A coolant tank, 724 mm wide and 1,500 long, needs a fixed lid behind its chip basket, which ends 490 mm from the tank's front. Positions are from the front face and the middle. Flanges 25 mm wide along both sides have M5 threads 349 mm out, at 520, 1,000 and 1,470 mm. Baffles at 505, 850 and 1,180 mm and the rear wall also support the lid. It carries an 11 kg pump, 96 mm across below its flange, with four M5 screws on a 115 mm circle; the pump hangs in a screened corner that takes the right half behind 1,200 mm. A level switch with a 28 mm float and two M5 screws 56 mm apart hangs there too. A strainer (two M5, 110 mm apart), a hose clip (one) and a chip chute (two, 140 mm apart) stand on the lid. Splashed coolant, 400 tanks a year.

Flanges, baffles and rear wall already give the lid a flat seat, so it stays a flat plate of 2 mm DC01, 724 x 1,006 mm. It is laser cut, tapped, brushed at the edges and powder coated. 

The front edge lies at 494 mm, 4 mm behind the basket, so the lid itself leaves the basket free. The drain hose in the clip ends 20 mm over the basket, though, just above its rim, so the basket can't be lifted straight out: its front comes up first, and it is drawn forward from under the hose. Six clearance holes take the screws into the flanges.

The pump's 100 mm hole is 120 mm right of the middle at 1,330 mm, inside the screened corner and between two supports 316 mm apart. The switch's hole, 32 mm, lets the float pass and lies 150 mm further right, away from the suction. All fittings screw into M5 threads tapped in the lid, so nobody has to reach a nut underneath. That gives only 2.5 turns of thread, enough for these light loads but easily stripped by overtightening.

The part in CadQuery (millimetres):

```python
"""Tank lid."""

import math
import cadquery as cq

SHEET = 2
EDGE_BREAK = 0.3  # brushed onto the cut edges of sheet that a hand meets
CLEARANCE = {4: 4.5, 5: 5.5, 6: 6.6, 8: 9, 10: 11, 12: 13.5, 14: 15.5, 16: 17.5}


def circle(d, n, start=0, centre=(0, 0)):
    """n places on a pitch circle."""
    return [polar(d / 2, start + 360 * k / n, centre) for k in range(n)]


def polar(r, angle, centre=(0, 0)):
    return centre[0] + r * math.cos(math.radians(angle)), centre[1] + r * math.sin(math.radians(angle))


def grid(us, vs):
    return [(u, v) for u in us for v in vs]


TANK_HALF = 362
TANK_L = 1500
TANK_TOP = 222
BASKET_L = 490
PUMP_AT, PUMP_BOLTS = (120, 1330), 115
CHUTE_Y = 560
TANK_LID_SCREWS = grid((13 - TANK_HALF, TANK_HALF - 13), (520, 1000, 1470))
PUMP_SCREWS = circle(PUMP_BOLTS, 4, 45, PUMP_AT)
CHUTE_SCREWS = [(10, CHUTE_Y - 14), (150, CHUTE_Y - 14)]
STRAINER_AT = (250, 640)
STRAINER_SCREWS = circle(110, 2, 90, STRAINER_AT)
DRAIN_X, LEVEL_SWITCH_AT = -270, (270, 1420)  # the drain hose lies along the lid and ends over the basket
LEVEL_SWITCH_SCREWS = circle(56, 2, 0, LEVEL_SWITCH_AT)
DRAIN_CLIP = [(DRAIN_X - 41, BASKET_L + 70)]

lid = (
    cq.Workplane("XY", origin=(0, BASKET_L + 4, TANK_TOP))
    .box(2 * TANK_HALF, TANK_L - BASKET_L - 4, SHEET, centered=(True, False, False))
    .edges("|Z")
    .fillet(4)
    .faces("|Z")
    .edges()
    .chamfer(EDGE_BREAK)
)

lid = (
    lid.faces(">Z")
    .workplane(origin=(0, 0, 0))
    .pushPoints([PUMP_AT])
    .hole(100)
    .pushPoints([LEVEL_SWITCH_AT])
    .hole(32)
    .pushPoints(TANK_LID_SCREWS)
    .hole(CLEARANCE[5])
    .pushPoints(PUMP_SCREWS + CHUTE_SCREWS + STRAINER_SCREWS + LEVEL_SWITCH_SCREWS + DRAIN_CLIP)
    .hole(5)
)

result = lid
```
